- Holds a ratchet wheel against magnets that try to turn it anticlockwise, seen from above.
- Datum: wheel axis. The wheel is 8 mm thick, with tips at 18 mm and roots at 15.8 mm radius. Its radial locking faces are 15° apart, one at 110° from +X.
- Pivot: a 9 mm shaft at (28.5, 25.5). Its flat is 2.5 mm from its axis and faces +Y, turned 1.5° clockwise.
- Room: 9 mm high; a wall at Y = 32.3 ends the release stroke of 15°.
- A 5 mm coil spring pushes from a seat in that wall at X = 16, Y = 33.1; installed length 12.6 mm.
- Worst wheel torque: 57.5 N m, magnets and a hand together.
- Needed: 400 a year.

The pivot sits to one side of the wheel, and the locking face moves away from it, so the pawl is a hook in tension. The line of pull passes about 3 mm to the side of the pivot that draws the hook in, so load can't throw it out.

At 17 mm radius, 57.5 N m gives 3.4 kN. The neck is thinnest over the wheel, about 4.8 x 8 mm. The pull adds 87 MPa of tension and roughly 500 MPa of bending, because it acts 4.6 mm off the neck's middle. That calls for toughened 42CrMo4, milled at 30 HRC, with the skin of the hook induction hardened.

The belly follows the wheel at 19.2 mm radius, 1.2 mm off the tips. The back is cut so that it lies flat on the wall after 15° of lift, which makes the wall the stop. Inner corners are 1.05 mm, a radius a cutter can reach. A 6 mm pocket seats the spring, and a broached D hole keys the pawl to its shaft.

The part in FreeCAD (millimetres):

```python
"""Pawl."""

import FreeCAD as App
import Part
from FreeCAD import Vector
from math import acos, asin, atan2, cos, degrees, hypot, radians, sin, sqrt, tan

LEAD_IN = 0.5
RATCHET_T = 8
WHEEL_R, ROOT_R, CLICK, TOOTH_LAND = 18, 15.8, 15, 1.6  # click and land in degrees
CORNER_R = 1.05  # roots and the hook's throat are milled, not wire cut
HOOK_ANGLE, HOOK_GAP, HOOK_WEDGE, NOSE_R, HOOK_W = 110, 0.6, 35, 0.9, 4.5  # the load draws the hook in
PAWL_AT = (28.5, 25.5)
PAWL_BOSS_R, PAWL_CLEAR, PAWL_LIFT = 6.5, 1.2, 15
PAWL_SHAFT_D = 9
FLAT_AT = 2.5
FLAT_CORNER = 0.6  # where the flat meets the round
SPRING_X, SPRING_Y, SPRING_HOLE = 16, 20.5, 6
ROOM_Y = (15.5, 32.3)
SEAT_DEPTH = 0.8
SPRING_L = ROOM_Y[1] + SEAT_DEPTH - SPRING_Y
RELEASE_SKEW = -1.5


def turned(point, angle):
    """A point turned about the origin."""
    c, s = cos(radians(angle)), sin(radians(angle))
    return (point[0] * c - point[1] * s, point[0] * s + point[1] * c)


def corners_at(solid, points):
    """The upright edges of a plate that stand at the points."""
    middles = [Vector(x, y, RATCHET_T / 2) for x, y in points]
    return [min(solid.Edges, key=lambda e: e.CenterOfMass.distanceToPoint(m)) for m in middles]


def plate(curves):
    """A closed outline, raised to the ratchet's thickness."""
    wire = Part.Wire([c.toShape() for c in curves])
    return Part.Face(wire).extrude(Vector(0, 0, RATCHET_T))


def d_section(play, skew=0):
    """The pawl shaft where it has its flat, or with no play the hole that takes it."""
    r, flat = (PAWL_SHAFT_D - play) / 2, FLAT_AT - play / 2
    half = sqrt(r**2 - flat**2)
    left, right = (-half, flat), (half, flat)
    section = plate([
        Part.Arc(Vector(*left), Vector(0, -r), Vector(*right)),
        Part.LineSegment(Vector(*right), Vector(*left)),
    ])
    section = section.makeFillet(FLAT_CORNER, corners_at(section, [left, right]))
    return section.rotated(Vector(0, 0, 0), Vector(0, 0, 1), skew)


def tooth_ramp():
    """Centre of a root's round, the next tooth's tip and the ramp's slope between them, with the locking face on +X."""
    centre, tip = (ROOT_R + CORNER_R, CORNER_R), turned((WHEEL_R, 0), CLICK - TOOTH_LAND)
    out, along = tip[0] - centre[0], tip[1] - centre[1]
    return centre, tip, atan2(out, along) + asin(CORNER_R / hypot(out, along))


def pawl_outline():
    """About the pawl's own axis, engaged. Its back lies on the room's wall when it is lifted."""
    def at_hook(out, along):
        x, y = turned((out, along), HOOK_ANGLE)
        return (x - PAWL_AT[0], y - PAWL_AT[1])

    centre, _, slope = tooth_ramp()
    nose = centre[0] + (NOSE_R - CORNER_R + (HOOK_GAP + NOSE_R - centre[1]) * sin(slope)) / cos(slope)
    point = nose - NOSE_R / tan(radians(HOOK_WEDGE / 2))
    clear, wall = WHEEL_R + PAWL_CLEAR, ROOM_Y[1] - PAWL_AT[1]
    tip, throat = at_hook(point, HOOK_GAP), at_hook(sqrt(clear**2 - HOOK_GAP**2), HOOK_GAP)
    brow = at_hook(point + (HOOK_W - HOOK_GAP) / tan(radians(HOOK_WEDGE)), HOOK_W)
    heel = turned((turned(brow, -PAWL_LIFT)[0], wall), PAWL_LIFT)
    back = turned((-4 * PAWL_BOSS_R, wall), PAWL_LIFT)
    over_wheel = at_hook(*turned((clear, 0), -HOOK_ANGLE / 4))
    belly = at_hook(*turned((clear, 0), -HOOK_ANGLE / 2))
    neck = turned((PAWL_BOSS_R, 0), degrees(atan2(back[1], back[0]) - acos(PAWL_BOSS_R / hypot(*back))))
    chin = turned((PAWL_BOSS_R, 0), degrees(atan2(belly[1], belly[0]) + acos(PAWL_BOSS_R / hypot(*belly))))
    path = [Vector(*p) for p in (neck, back, heel, brow, tip, throat)]
    outline = plate(
        [Part.LineSegment(a, b) for a, b in zip(path, path[1:])]
        + [
            Part.Arc(Vector(*throat), Vector(*over_wheel), Vector(*belly)),
            Part.LineSegment(Vector(*belly), Vector(*chin)),
            Part.Arc(Vector(*chin), Vector(PAWL_BOSS_R, 0), Vector(*neck)),
        ]
    )
    outline = outline.makeFillet(NOSE_R, corners_at(outline, [tip]))
    return outline.makeFillet(CORNER_R, corners_at(outline, [throat, heel, belly]))


spring_at = Vector(SPRING_X - PAWL_AT[0], SPRING_Y - PAWL_AT[1], RATCHET_T / 2)
spring_hole = Part.makeCylinder(SPRING_HOLE / 2, SPRING_L, spring_at, Vector(0, 1, 0))
floor_edge = [e for e in spring_hole.Edges if e.BoundBox.YMax < spring_at.y + 0.01]
spring_hole = spring_hole.makeFillet(LEAD_IN, floor_edge)

pawl = pawl_outline()
pawl = pawl.cut(d_section(0, RELEASE_SKEW))
pawl = pawl.cut(spring_hole)

result = pawl
Part.show(result)
```
